- Keeps two rope sheaves apart on a fixed axle, so that each stays under its own rope.
- Datum: the middle of the axle, which is 7.98 mm across and 106 mm long between two side plates.
- The ropes run at 32 mm either side of the datum. Each acetal sheave is 16 mm wide, centred on its rope, with a hub on the outer side that reaches to 52.7 mm.
- The sheaves turn slowly, under 1 turn a second, and their inner faces may rub on this part. They must never be pinched.
- A rod runs parallel to the axle; its near side is 22.5 mm from the axle's centre line.
- Side load is only a few newtons. Dry indoor air. One a year.

The sheaves' inner faces are 2 x 32 − 16 = 48 mm apart. I make the spacer 47.4 mm long, which leaves 0.3 mm at each face, the same as the hubs have at the side plates. The whole row then has 1.2 mm of free play: enough never to pinch, too little to take a sheave away from its rope.

It is a plain sleeve, drilled 8.1 mm to slip over the axle and 12 mm outside. That gives the acetal a ring nearly 2 mm wide to rub on and stays far from the rod. The load is next to nothing, so strength doesn't decide the material. Aluminium turns quickly, weighs 8 g here and needs no coating indoors. The ends are faced to length on the lathe, so they are square to the bore.

The model, in CadQuery:

```python
"""Sheave spacer, standing on one end at z = 0 with the axle along z; the brief's datum is at half its length, z = 23.7."""

import cadquery as cq

COLLAR_D = 12
SHEAVE_Y = 32
SHEAVE_W = 16
SHEAVE_BORE = 8.1
END_PLAY = 0.3

SPACER_L = 2 * SHEAVE_Y - SHEAVE_W - 2 * END_PLAY
d = COLLAR_D
bore = SHEAVE_BORE
length = SPACER_L

result = cq.Workplane("XY").circle(d / 2).circle(bore / 2).extrude(length)
```
